Datum: the ram's axis, at the plate's underside.

- Job: holds the cylinder and ram guides in the head of a 400 kN press.
- Cylinder: a 204 diameter passes up through the plate. A 224 shoulder, with a 4 radius at its root, pushes up against the underside with 442 kN.
- A loose ring, 260 in diameter, clamps that shoulder with six M12 screws on a 241 circle.
- Four guide housings at x = ±140, y = ±125: spigot 49.95, flange 80 underneath, four M6 screws each on a 65 circle. They are set in resin, true to the ram, after the frame is welded.
- Edges: welded to side plates 410 apart, and to a head plate in front at y = -185. A throat wall is welded underneath near the rear; the plate may reach y = 230.
- The welded frame can't be milled or bored.
- 360 a year.

Since nothing can be milled or bored after welding, every bore has to be finished first, in one set-up. I use S355 plate, flame cut, then milled and bored. Four countersunk-bottom pockets at 120 x 320 hold it on the mill.

Thickness comes from bending. If only the two side edges carried it, 221 kN x (205 - 69) mm on the net 210 x 58 section gives 255 MPa. A 50 plate would reach 370, above yield. So it is 60, and the other welds lower the real figure.

The cylinder bore is 204.5, with a 4 mm chamfer below to clear the shoulder's radius. Shallow spot faces, 2 deep, give cylinder and guides one common level; they are 4 larger than the flanges. The guide bores are 50.5, which leaves about half a millimetre for resin and adjustment. All threads are blind, from below.

CAD program (CadQuery, mm):

```python
"""Seat plate."""

import math

import cadquery as cq

WIDTH = 450
FRONT_Y = -195
THROAT = 220
SIDE_T = 20
PLATE_T = 10
INNER, JAW_Y = WIDTH - 2 * SIDE_T, FRONT_Y + PLATE_T
SEAT_T = 60
SEAT_BORE = 204.5
SEAT_SPOT = 2
SPOT_ROOM = 4
HOUSING_PLAY = 0.5
CLAMP_HOLES, CLAMP_POCKET = (120, 320), (18, 8)  # hold the seat plate on the mill before it is welded in
GUIDES = (280, 250)
HOUSING_D = 80
HOUSING_PCD = 65
HOUSING_SEAT = 50
EDGE = 1
FLANGE_D = 260
FLANGE_PCD = 241
SHOULDER_R = 4
PITCH = {4: 0.7, 5: 0.8, 6: 1, 8: 1.25, 10: 1.5, 12: 1.75}
TAP_DRILL = {4: 3.3, 5: 4.2, 6: 5, 8: 6.8, 10: 8.5, 12: 10.2}
CLEAR = {4: 4.5, 5: 5.5, 6: 6.6, 8: 9, 10: 11, 12: 13.5}
TAP_DEPTH = {5: 12, 6: 13, 8: 16, 10: 22, 12: 24}  # blind threads


def grid(pitch):
    return [(x * pitch[0] / 2, y * pitch[1] / 2) for x, y in ((-1, -1), (1, -1), (1, 1), (-1, 1))]


def circle(pcd, count, start=0):
    angles = [math.radians(start + i * 360 / count) for i in range(count)]
    return [(pcd / 2 * math.cos(a), pcd / 2 * math.sin(a)) for a in angles]


def round_guides(pcd):
    return [(x + u, y + v) for x, y in grid(GUIDES) for u, v in circle(pcd, 4, 45)]


def underside(z):
    """A workplane at this height, facing down."""
    return cq.Workplane(cq.Plane(origin=(0, 0, z), xDir=(1, 0, 0), normal=(0, 0, -1)))


def tapped(body, points, size):
    """Blind threads, up from the spot faces."""
    depth = TAP_DEPTH[size]
    return (
        body.copyWorkplane(underside(SEAT_SPOT))
        .pushPoints(points).circle(size / 2).cutBlind(-depth)
        .copyWorkplane(underside(SEAT_SPOT))
        .pushPoints(points).circle(TAP_DRILL[size] / 2).cutBlind(-(depth + 3 * PITCH[size]))
    )


plate = cq.Workplane("XY", origin=(0, JAW_Y, 0)).box(
    INNER, THROAT + PLATE_T - JAW_Y, SEAT_T, centered=(True, False, False)
)

# clamp holes
pocket_d, pocket_depth = CLAMP_POCKET
plate = (
    plate.copyWorkplane(underside(0))
    .pushPoints(grid(CLAMP_HOLES)).cboreHole(CLEAR[10], pocket_d, pocket_depth)
    .copyWorkplane(underside(pocket_depth))
    .pushPoints(grid(CLAMP_HOLES)).cskHole(CLEAR[10], pocket_d, 118)
)

# flange seat, with its chamfered bore
plate = (
    plate.copyWorkplane(underside(0))
    .circle((FLANGE_D + SPOT_ROOM) / 2).cutBlind(-SEAT_SPOT)
    .copyWorkplane(underside(SEAT_SPOT))
    .pushPoints([(0, 0)]).cskHole(SEAT_BORE, SEAT_BORE + 2 * SHOULDER_R, 90)
)

# guide housing seats
housing_bore = HOUSING_SEAT + HOUSING_PLAY
plate = (
    plate.copyWorkplane(underside(0))
    .pushPoints(grid(GUIDES)).circle((HOUSING_D + SPOT_ROOM) / 2).cutBlind(-SEAT_SPOT)
    .copyWorkplane(underside(SEAT_SPOT))
    .pushPoints(grid(GUIDES)).cskHole(housing_bore, housing_bore + 2 * EDGE, 90)
)

plate = tapped(plate, circle(FLANGE_PCD, 6), 12)
plate = tapped(plate, round_guides(HOUSING_PCD), 6)

result = plate
```
